- Carries exhaust gas from a two-stroke engine's port to its muffler, and helps to hold the muffler.
- Datum: the centre of the port's gasket face. The port is 16 mm in bore and faces straight out to the right.
- At the port: a steel flange, 3 mm thick, with an 18.2 mm hole.
- At the muffler: an 18.2 mm hole that faces forward. Its axis lies 54.5 mm right of the datum and 74 mm below it. Its face is 66 mm aft.
- A plate's edge runs below the port, about 5 mm right of the datum. The pipe has to come down outside it.
- Gas up to about 600 °C, strong vibration, salt air.
- 30 a year.

The gas has to go out, down and aft, so the pipe has two right-angle bends, in different planes. A tube bent in one piece has no weld between its ends to crack.

I take 304 tube, 18 × 1 mm. Its 16 mm bore continues the port without a step, and it stands the heat without a coating.

The legs are 54.5, 74 and 70 mm long, measured to the corners. The last one ends 4 mm inside the muffler's face, ready for welding. A 23 mm bend radius leaves 28 mm of straight tube between the bends for the bender's clamp. The radius is only 1.3 times the tube's diameter, so it must be bent on a mandrel, or the thin wall would buckle. The first leg takes the pipe well outside the plate before it turns down.

The part in CadQuery (millimetres):

```python
"""Header."""

import cadquery as cq

EXHAUST = (152, 240)
PORT_Y = 33
MUFFLER_Y = -88
MUFFLER_Z = 166
MUFFLER_X = (-146, 74)
HEADER_D = 18
HEADER_WALL = 1
HEADER_BEND = 23
EXHAUST_GASKET = 0.5


def header_path():
    """From the port out to the right, down, and aft into the muffler; origin on the port."""
    out, down, aft = MUFFLER_Y + PORT_Y + EXHAUST_GASKET, MUFFLER_Z - EXHAUST[1], MUFFLER_X[1] + 8 - EXHAUST[0]
    return [(0, 0, 0), (0, out, 0), (0, out, down), (aft, out, down)]


path = cq.Wire.makePolygon([cq.Vector(*p) for p in header_path()]).fillet(HEADER_BEND)

result = (
    cq.Workplane("XZ")
    .circle(HEADER_D / 2)
    .circle(HEADER_D / 2 - HEADER_WALL)
    .sweep(path)
)
```
